- Yearly need: 120,000, four to each plug-in contact.
- Job: an endless elastic loop that presses twelve loose copper fingers, 30° apart, towards their common axis.
- Seats: a round groove of Ø4.3 across each finger's back, its floor at radius 33.8 from the axis. The finger backs are at radius 35.5. The next loop lies 5 mm away, centre to centre.
- Force: 9 to 20 N on each finger in service, over all tolerances, when the fingers stand 0.5 mm (front loops) or 1 mm (rear loops) further out than at rest.
- Motion: fingers move out by up to 1.5 mm during fitting. The loop itself is rolled on over the finger backs.
- Surroundings: up to 105 °C, greased, closed round a conductor at 630 A, 50 Hz. Nothing may stick out of the loop at its join.

A soft, long coil keeps the force steady as the fingers move, so this is a close-wound extension spring closed into a loop. Stainless spring steel stands the heat and needs no plating. Cold drawing can leave 301 slightly magnetic, so the wire is non-magnetic 1.4369. Its heating at 630 A must still be tested.

The coil is Ø4.2, to fit the seat, and has 147 turns of flat wire, 1.4 × 0.6. Free, it is 208 mm long. In the seats its centre lies at radius 35.9, so it is stretched to 225.6 mm. At 0.98 N/mm plus 5 N wound in, it pulls 22 N, rising to 25 N at the front and 28 N at the rear. Each finger gets 2 sin 15° of that: 13 to 15 N, well inside the range.

For the join, five further turns are wound smaller and screwed into the other end, 0.08 mm tight, so nothing shows outside. Off the fingers, the loop closes to a mean radius of 35.2, where its turns meet along the inside.

The part in CadQuery (millimetres):

```python
"""Garter spring. One turn, repeated round the loop; then the nib, which runs on inside the first turns."""

import cadquery as cq

WIRE_W = 1.4  # wound close, it leaves slits of 0.2 round the outside
WIRE_T = 0.6
CUP = 0.04  # flat wire cups as it is coiled; the band is drawn square, over the room that it takes
TURNS = 147
COIL_D = 4.2
NIB_TURNS = 5  # wound smaller and screwed into the other end; made 0.08 tight across the coil's bore, but drawn just clear
LOOP_R = 35.2  # off the fingers, the loop shrinks until its turns press on each other along the inside
COIL_R = (COIL_D - WIRE_T) / 2
NIB_R = COIL_R - WIRE_T
TURN_STEP = 360 / TURNS


def wire_section(turns):
    """Across the wire, so many turns on from its start, which lies inside the loop. The last half turn tapers to the nib."""
    taper = min(max(2 * (turns - TURNS) + 1, 0), 1)
    radius = COIL_R - taper * (COIL_R - NIB_R + 2 * CUP)
    place = (
        cq.Location((0, 0, 0), (0, 0, 1), turns * TURN_STEP)
        * cq.Location((LOOP_R, 0, 0))
        * cq.Location((0, 0, 0), (0, 1, 0), turns * 360)
        * cq.Location((-radius, 0, 0))
    )
    return cq.Workplane(cq.Plane(place)).rect(WIRE_T + CUP, WIRE_W).val()


def turn_skin(start):
    sections = [wire_section(start + k / 12) for k in range(13)]
    turn = cq.Solid.makeLoft(sections)
    return [face for face in turn.Faces() if face.geomType() != "PLANE"]


coil = [
    face.rotate((0, 0, 0), (0, 0, 1), n * TURN_STEP)
    for face in turn_skin(0)
    for n in range(TURNS - 1)
]
nib = [face for n in range(TURNS - 1, TURNS + NIB_TURNS) for face in turn_skin(n)]
ends = [cq.Face.makeFromWires(wire_section(turns)) for turns in (0, TURNS + NIB_TURNS)]
spring = cq.Solid.makeSolid(cq.Shell.makeShell(coil + nib + ends))

result = cq.Workplane(obj=spring)
```
